A steel cabinet door turns on two vertical 6 mm spring pins, one above and one below, and each pin needs a holder on the cabinet; that makes 300 a year. Measured from the hinge axis, the cabinet's side face and the shut door's front face are both 9 mm away, and neither may be overhung. The cabinet's floor or roof, 1.2 mm steel, begins 13 mm behind the axis. The door weighs about 42 N and rests on the lower holder through a washer. Both pins must line up once the cabinet has been welded and before it is painted.

The limits to the side and the front fix the width: 18 mm, centred on the pin, ends flush with both faces. Backwards there is room, so the tab runs 36 mm behind the axis and lies on the floor or roof for 23 mm, enough to weld it on.

It is a flat piece of 3 mm DC01, laser-cut with 6 mm corners, and the same piece serves above and below. The steel matches the cabinet, so it welds and takes powder like the rest.

The door's weight bends the lower tab at the floor's edge: 42 N x 13 mm / 27 mm³ = 20 MPa.

Welding pulls thin sheet about, so the 6 mm holes are drilled in line through both tabs afterwards. The spring pin grips in that hole, with 6 mm of steel on either side.

The part in build123d (millimetres):

```python
"""Hinge tab."""

from build123d import *

Z = Vector(0, 0, 1)
ORIGIN = (0, 0, 0)
PIVOT_IN = 9
PIN_D = 6
TAB_T = 3
TAB_L = 45


def rod(d, start, way, length, mode=Mode.ADD):
    with Locations(Plane(start, z_dir=way)):
        Cylinder(d / 2, length, align=(Align.CENTER, Align.CENTER, Align.MIN), mode=mode)


def bore(d, start, way, length):
    rod(d, start, way, length, Mode.SUBTRACT)


def through(d, way, *points, length=120):
    for point in points:
        bore(d, Vector(point) - way * (length / 2), way, length)


def pad(w, h, radius, plane=Plane.XY, wall=0):
    """A rectangle with round corners; with a wall, the section of a tube."""
    with BuildSketch(plane) as sketch:
        RectangleRounded(w, h, radius)
        if wall:
            RectangleRounded(w - 2 * wall, h - 2 * wall, max(radius - wall, 1), mode=Mode.SUBTRACT)
    return sketch.sketch


with BuildPart() as tab:
    extrude(pad(2 * PIVOT_IN, TAB_L, 6, Plane((0, TAB_L / 2 - PIVOT_IN, 0))), TAB_T)
    through(PIN_D, Z, ORIGIN)

result = tab.part
```
